- Task: seal the bolted joint between a drum and its end flange, one at each end, against oil inside and wash water outside.
- Datum: the drum's axis.
- Flange: flat rim 160 mm across, with a spigot of 137.94 mm that passes through the gasket.
- Drum: flat face from 138 to 160 mm across. A round opening, 71 mm across and centred 40.5 mm off the axis at 157.5 degrees, cuts into this face.
- Eight M5 bolts on a 147 mm circle, 45 degrees apart from 0, each pulling at least 2.6 kN.
- The clamped joint also passes 152 N m by friction.
- Hot gear oil at up to 0.5 bar; cleaning agents and water jets outside.
- 1,200 a year, plus spares for service.

The joint must stay tight and still pass torque, so I want a thin, firm sheet rather than soft rubber, which would creep and let the bolts slacken. Aramid paper in the nitrile-bonded gasket grade bears both oil and wash water. It is 1 mm thick and cut with a steel-rule die.

The ring runs from 138.2 mm, just clear of the spigot, to 159.4 mm, so that no edge stands out of the drum. Eight holes of 5.5 mm clear the bolts. They leave 1.65 mm of web inside and 3.45 mm outside, both wider than the sheet is thick, so the die doesn't tear them.

The drum's opening reaches 76 mm from the axis. Beyond it 3.7 mm of gasket is still clamped, a little more than outside the bolt holes. The oil pushes the flange off with only about 750 N (0.05 MPa on 138 mm), against more than 20 kN from the bolts.

The part in build123d (millimetres):

```python
"""Flange gasket."""

from math import cos, radians, sin
from build123d import *

M5_CLEAR = 5.5
SHELL_D = 160
GASKET_T = 1
END_RING_BORE = 138
BOLTS = 8
BOLT_CIRCLE = 147
UP = (Align.CENTER, Align.CENTER, Align.MIN)


def polar(r, angle):
    return r * cos(radians(angle)), r * sin(radians(angle))


def circle_of(d, count, start=0):
    return [polar(d / 2, start + 360 * k / count) for k in range(count)]


def make_ring(bore, outside, width):
    with BuildPart() as ring:
        Cylinder(outside / 2, width, align=UP)
        Hole(bore / 2)
    return ring.part


BOLT_HOLES = circle_of(BOLT_CIRCLE, BOLTS)

with BuildPart() as gasket:
    add(make_ring(END_RING_BORE + 0.2, SHELL_D - 0.6, GASKET_T))
    with Locations(*BOLT_HOLES):
        Hole(M5_CLEAR / 2)

result = gasket.part
```
